This is the floor of a servo motor's terminal box. Coordinates: x from the centre line, y from the box's front edge, height from the housing's milled seat.

- Housing: flat 80 wide, ending at y 125, where the rim of the motor's rear shield follows, 0.3 above the seat. M4 threads at x ±26, y 20, 58 and 109; M5 earth thread at (−18.5, 101.5).
- Cables rise through grommets in a 4 mm floor: slot 38 × 10.5 at y 18, hole 18 at y 104.
- Lid: 72 × 130, rim at 9.7, M4 at x ±31, y 5.5 and 122.5. A rib inside its front end reaches y 11 and comes down to the rim. A reversed lid must not seat.
- Circuit board: underside at 11.5, M3 at (±25.5, 32.5), (−25.5, 83), (25.5, 72.5).
- Gaskets above and below: 2 mm, squeezed to 1.5.

The box is IP65, may reach 100 °C and must be earthed to its neighbours. Make 2,500 a year. All sizes in mm.

So many bosses and levels on a thin floor suit pressure die casting in A380; only the gasket faces, sole, stops, earth pad and cable openings are milled.

Metal stops limit both gaskets. A sole inside the lower gasket stands on the housing, and four stops under the lid's screws carry the lid. Each leaves 1.5 mm for the 2 mm rubber, a 25% squeeze however hard the screws are tightened. The bare stops also give metal contact for earthing.

The sole ends at y 119.3, which leaves room for the seal before the housing ends at y 125, though the base itself runs on to y 130. The lid's screws lie outside the gasket line, so their through threads cannot leak into the box.

Four bosses lift the board. An 11 mm pad takes the earth lug, with its screw passing into the housing. A 5 mm post at y 120 rises 3.8 mm above the lid's rim; turned round, the lid's rib lands on it.

The part in build123d (millimetres):

```python
"""Box base. z = 0 is its lower gasket face, 1.5 above the housing's milled seat."""

from functools import cache
from math import radians, tan
from build123d import *

CLEAR = {3: 3.4, 4: 4.5, 5: 5.5}
GASKET_GAP = 1.5
DRAFT = 2
SKIM = 0.6  # machining stock on pressure die castings
BODY_L = 355
RIM_T = 6  # rim of the rear shield
HOUSING_END_AT = BODY_L - RIM_T
BOX_AT, BOX_W, BOX_L, BOX_R = 224, 72, 130, 1.5
BASE_H, BASE_FLOOR, BASE_RIM = 6.7, 2.5, 4
KEY_POST_Y = 120
KEY_POST_D = 5
KEY_POST_H = 12
LID_SCREW_X = 31
LID_SCREW_Y = (5.5, 122.5)
NOTCH_R = 5
LID_WALL = 3
STOP_R = 4.5
FACED_D = 20
BULGE = 0.7
BASE_SCREWS = [(x, y) for x in (-26, 26) for y in (20, 58, 109)]
LEAD_SLOT, LEAD_Y, SIGNAL_HOLE, SIGNAL_Y = (38, 10.5), 18, 18, 104
EARTH = (-18.5, 101.5)
EARTH_PAD = 11
EARTH_H = 4
BOARD_Y = 62
BOARD_H = 10
BOARD_SCREWS = [(-25.5, -29.5), (25.5, -29.5), (-25.5, 21), (25.5, 10.5)]
BOARD_BOSS_D = 7


def lean(height, angle=DRAFT):
    """How far a drafted wall moves over its height."""
    return height * tan(radians(angle))


def figure(points, plane=Plane.XY):
    """A closed figure; a third number rounds that corner."""
    with BuildSketch(plane) as sketch:
        Polygon(*[p[:2] for p in points], align=None)
        for p in points:
            if len(p) > 2:
                fillet(sketch.vertices().sort_by_distance((*p[:2], 0))[0], p[2])
    return sketch.sketch


def both_sides(points):
    """The right half of a figure, and its mirror image."""
    return [*points, *[(-p[0], *p[1:]) for p in reversed(points)]]


LID_SCREWS = [(side * LID_SCREW_X, y) for side in (-1, 1) for y in LID_SCREW_Y]


def box_outline(inset, notch, end=BOX_L, corner=1.5, bay=3.5):
    """The base's outline drawn in by inset, passing inside the four lid screws at a distance of notch."""
    x, pad = BOX_W / 2 - inset, LID_SCREW_X - notch
    a, b = LID_SCREW_Y[0] + notch, LID_SCREW_Y[1] - notch
    return both_sides([(pad, inset, corner), (pad, a, bay), (x, a, corner), (x, b, corner), (pad, b, bay), (pad, end - inset, corner)])


POCKET_NOTCH = NOTCH_R + LID_WALL
SEALED_L = HOUSING_END_AT - BOX_AT - 1  # the lower gasket lies on the housing alone, and ends before the shield's seam


def sole_outline(grow=0, **radii):
    """The base stands on its sole, inside the lower gasket."""
    return box_outline(BASE_RIM + BULGE - grow, POCKET_NOTCH + BULGE - grow, SEALED_L, **radii)


@cache
def base_casting():
    """Parted at its underside, with stock on both gasket faces, the sole, the lid's four stops and the earth pad."""
    s, foot = SKIM, (Align.CENTER, Align.CENTER, Align.MIN)
    with BuildPart() as casting:
        with BuildSketch(Plane.XY.offset(-s)):
            with Locations((0, BOX_L / 2)):
                RectangleRounded(BOX_W + 2 * lean(BASE_H + s), BOX_L + 2 * lean(BASE_H + s), BOX_R + lean(BASE_H + s))
        extrude(amount=BASE_H + GASKET_GAP + 2 * s, taper=DRAFT)
        extrude(figure(box_outline(-3, STOP_R + s), Plane.XY.offset(BASE_H + s)), 2 * GASKET_GAP, dir=(0, 0, 1), taper=-DRAFT, mode=Mode.SUBTRACT)
        extrude(figure(box_outline(BASE_RIM, POCKET_NOTCH), Plane.XY.offset(BASE_H + s)), BASE_H + s - BASE_FLOOR, dir=(0, 0, -1), taper=5,
                mode=Mode.SUBTRACT)
        with Locations(*[(x, BOARD_Y + y, BASE_FLOOR) for x, y in BOARD_SCREWS]):
            Cone(BOARD_BOSS_D / 2 + 0.3, BOARD_BOSS_D / 2, BOARD_H - BASE_FLOOR, align=foot)
        with Locations((*EARTH, BASE_FLOOR)):
            Cone(EARTH_PAD / 2 + 0.2, EARTH_PAD / 2, EARTH_H + s - BASE_FLOOR, align=foot)
        with Locations((0, KEY_POST_Y, BASE_FLOOR)):
            Cone(KEY_POST_D / 2 + 0.4, KEY_POST_D / 2, KEY_POST_H - BASE_FLOOR, align=foot)
        fillet(casting.faces().filter_by(Plane.XY).sort_by(Axis.Z)[1].edges(), 1)
        extrude(figure(sole_outline(s), Plane.XY.offset(-s)), GASKET_GAP, dir=(0, 0, -1), taper=5)
    return casting.part


with BuildPart() as base:
    add(base_casting())
    split(bisect_by=Plane.XY.offset(-GASKET_GAP))
    with BuildSketch():  # lower gasket face, milled round the sole
        Rectangle(2 * BOX_W, 3 * BOX_L)
        add(figure(sole_outline()), mode=Mode.SUBTRACT)
    extrude(amount=-GASKET_GAP, mode=Mode.SUBTRACT)
    with BuildSketch(Plane.XY.offset(BASE_H)):  # upper gasket face, milled between the stops
        add(figure(box_outline(-3, STOP_R)))
        add(figure(box_outline(BASE_RIM + 0.5, POCKET_NOTCH + 0.5)), mode=Mode.SUBTRACT)
    extrude(amount=BASE_H, mode=Mode.SUBTRACT)
    for spots, z in ((LID_SCREWS, BASE_H + GASKET_GAP), ([EARTH], EARTH_H)):  # stops and earth pad, faced
        with Locations(*[(*p, z) for p in spots]):
            Cylinder(FACED_D / 2, 2 * SKIM, align=(Align.CENTER, Align.CENTER, Align.MIN), mode=Mode.SUBTRACT)
    with BuildSketch():
        with Locations((0, LEAD_Y)):
            SlotOverall(*LEAD_SLOT)
        with Locations((0, SIGNAL_Y)):
            Circle(SIGNAL_HOLE / 2)
    extrude(amount=BASE_H, both=True, mode=Mode.SUBTRACT)
    with Locations(*BASE_SCREWS):
        Hole(CLEAR[4] / 2)
    with Locations(EARTH):
        Hole(CLEAR[5] / 2)
    with Locations(*LID_SCREWS):
        Hole(4 / 2)  # M4
    with Locations(*[(x, BOARD_Y + y) for x, y in BOARD_SCREWS]):
        Hole(3 / 2)  # M3

result = base.part
```
